The front of our robot's chest cover has an opening that is used during assembly. Please design the panel that closes it and gives the chest its face.

Datum: seat plane y = 0, y forward; x = 0 in the middle; z = 0 at the lower screws.

- Opening: 92 mm wide, from z = 12 to z = 157, corner radius 12 mm.
- The chest is flat round the opening. Further out it curves back, to about y = -4 at z = 179 and about y = -6 at x = ±60, z = -15.
- Pilot holes for 2.9 mm tapping screws, 8 mm deep, at x = ±55, z = 0 and z = 126. Screw heads are 2.4 mm high.
- A lamp ends at z = -23 below, and a collar begins at z = 199 above.
- There must be room for a badge and a name strip near the top, and some warm air must get out there.

It takes knocks only. Dry rooms, up to 35 °C. We need 100 a year, and the look may still change from batch to batch.

With 100 a year and a face that may change, the panel is printed in PA12; a new pattern then costs no tooling.

It measures 126 x 196 mm and overlaps the opening by 17 mm at each side and by more than 20 mm above and below. The body is 8 mm thick, so the pattern can be 3 mm deep and still leave 5 mm. It thins to 2.5 mm at the top edge and 4 mm at the bottom, to lower the step to the chest. The step is still high, because the chest curves back behind these edges: about 2.5 + 4 = 6.5 mm at the top and 4 + 6 = 10 mm at the lower corners, of which 4 mm and 6 mm are an open gap. The opening itself stays covered, as the seat is flat all round it. A rim on the panel's back that follows the chest would close the gap.

The four screws have recesses of 2.5 mm, which hide their 2.4 mm heads. Under the heads are 5.5 mm of nylon, so a 13 mm screw bites 7.5 mm into the 8 mm pilot hole.

Two slanting openings near the top pass right through and meet the chest's opening, for the air. Between and above them are shallow beds for the name strip and the badge. Narrow grooves outline the brow and the lower edge.

The part in FreeCAD (millimetres):

```python
"""Chest panel, in the robot's coordinates: its front looks to -Y, the seat plane is y = -78 and the lower screws are at z = 323."""

import math
import FreeCAD as App
import Part
from FreeCAD import Vector

X, Y, Z = Vector(1, 0, 0), Vector(0, 1, 0), Vector(0, 0, 1)
SCREW = {3: {"clear": 3.4, "bore": 6.2}}


def polar(r, angle):
    return Vector(r * math.cos(math.radians(angle)), r * math.sin(math.radians(angle)), 0)


def both_sides(half):
    """A whole outline from its half at positive u."""
    return [*half, *((-c[0], *c[1:]) for c in reversed(half) if c[0])]


def placed_face(edges, plane):
    face = Part.Face(Part.Wire(edges))
    face.Placement = plane
    return face


def outline(corners, plane):
    """A face through corners (u, v) or (u, v, radius of the rounding there)."""
    points, ends = [Vector(c[0], c[1], 0) for c in corners], []
    for k, (corner, p) in enumerate(zip(corners, points)):
        r = corner[2] if len(corner) > 2 else 0
        if not r:
            ends.append((p, None, p))
            continue
        a = (points[k - 1] - p).normalize()
        b = (points[(k + 1) % len(points)] - p).normalize()
        half = a.getAngle(b) / 2
        middle = p + (a + b).normalize() * (r / math.sin(half) - r)
        ends.append((p + a * (r / math.tan(half)), middle, p + b * (r / math.tan(half))))
    edges = []
    for (start, middle, end), following in zip(ends, ends[1:] + ends[:1]):
        if middle:
            edges.append(Part.Arc(start, middle, end).toShape())
        if (end - following[0]).Length > 1e-5:
            edges.append(Part.LineSegment(end, following[0]).toShape())
    return placed_face(edges, plane)


def belt(circles, plane):
    """A face inside a band drawn round circles (u, v, r)."""
    if sum(a[0] * b[1] - a[1] * b[0] for a, b in zip(circles, circles[1:] + circles[:1])) < -1e-6:
        circles = circles[::-1]
    lines = []
    for (u, v, r), (u2, v2, r2) in zip(circles, circles[1:] + circles[:1]):
        angle = math.degrees(math.atan2(v2 - v, u2 - u) - math.acos((r - r2) / math.hypot(u2 - u, v2 - v)))
        lines.append((Vector(u, v, 0) + polar(r, angle), Vector(u2, v2, 0) + polar(r2, angle), angle))
    edges = []
    for (u, v, r), before, after in zip(circles, lines[-1:] + lines[:-1], lines):
        swept = (after[2] - before[2]) % 360
        middle = Vector(u, v, 0) + polar(r, before[2] + swept / 2)
        edges.append(Part.Arc(before[1], middle, after[0]).toShape())
        edges.append(Part.LineSegment(after[0], after[1]).toShape())
    return placed_face(edges, plane)


def xz(y):
    return App.Placement(Vector(0, y, 0), App.Rotation(X, 90))


def yz(x):
    return App.Placement(Vector(x, 0, 0), App.Rotation(Vector(1, 1, 1), 120))


def counterbore(place, m, depth, above):
    """For a cap screw whose head bears at the place; the recess rises by above."""
    s = SCREW[m]
    return [Part.makeCylinder(s["bore"] / 2, above, place - Y * above, Y),
            Part.makeCylinder(s["clear"] / 2, depth, place, Y)]


def drop(u0, v0, r0, u1, v1, r1, plane):
    """A teardrop: the band round two circles."""
    return belt([(u0, v0, r0), (u1, v1, r1)], plane)


PANEL_HALF = 63
PANEL_FRONT = -86
PANEL_SEAT = -78
PANEL_SCREWS = [Vector(s * 55, PANEL_FRONT + 2.5, h) for s in (1, -1) for h in (323, 449)]

face, deep = xz(PANEL_FRONT - 1), Y * 4
side = [(PANEL_SEAT, 306), (PANEL_SEAT, 502), (PANEL_SEAT - 2.5, 502), (PANEL_FRONT, 470, 90), (PANEL_FRONT, 316, 10), (PANEL_SEAT - 4, 306)]
panel = outline(side, yz(-PANEL_HALF)).extrude(X * (2 * PANEL_HALF))
panel = panel.common(outline(both_sides([(PANEL_HALF, 306, 6), (PANEL_HALF, 502, 20)]), face).extrude(Y * 30))

cuts = [drop(0, 352, 21, 0, 430, 13.5, face).extrude(deep)]
for s in (1, -1):
    cuts += [belt([(s * 48, 437, 6.5), (s * 47, 411, 7.5), (s * 35, 437, 6.5)], face).extrude(deep),
             belt([(s * 33, 392, 5), (s * 40, 378, 7), (s * 33, 377, 5.5)], face).extrude(deep),
             belt([(s * 48, 359, 6), (s * 48, 331, 6.5), (s * 35, 332, 7.5)], face).extrude(deep),
             drop(s * 44, 464, 8.5, s * 36, 480, 6, face).extrude(Y * 12)]
groove = outline(both_sides([(15, 473, 3), (27, 504)]), face).cut(outline(both_sides([(13.5, 475, 2), (24.8, 505)]), face))
cuts.append(groove.extrude(Y * 7))
cuts.append(outline([(-70, 314), (-28, 314), (-14, 321), (14, 321), (28, 314), (70, 314), (70, 312.5), (27, 312.5), (13, 319.5), (-13, 319.5), (-27, 312.5), (-70, 312.5)], face).extrude(Y * 2.6))

brow = App.Placement(Vector(0, PANEL_FRONT + 3.5, 485), App.Rotation(X, 80))    # shallow beds for the badge and the name plate
cuts.append(outline(both_sides([(10, -8, 5), (11.5, 9, 3)]), brow).extrude(brow.Rotation.multVec(Z) * 3))
cuts.append(drop(-16, 462, 3.5, 16, 462, 3.5, face).extrude(Y * 1.8))
for place in PANEL_SCREWS:
    cuts += counterbore(place, 3, 6, 4)

for tool in cuts:
    panel = panel.cut(tool)

result = panel.removeSplitter()
Part.show(result)
```
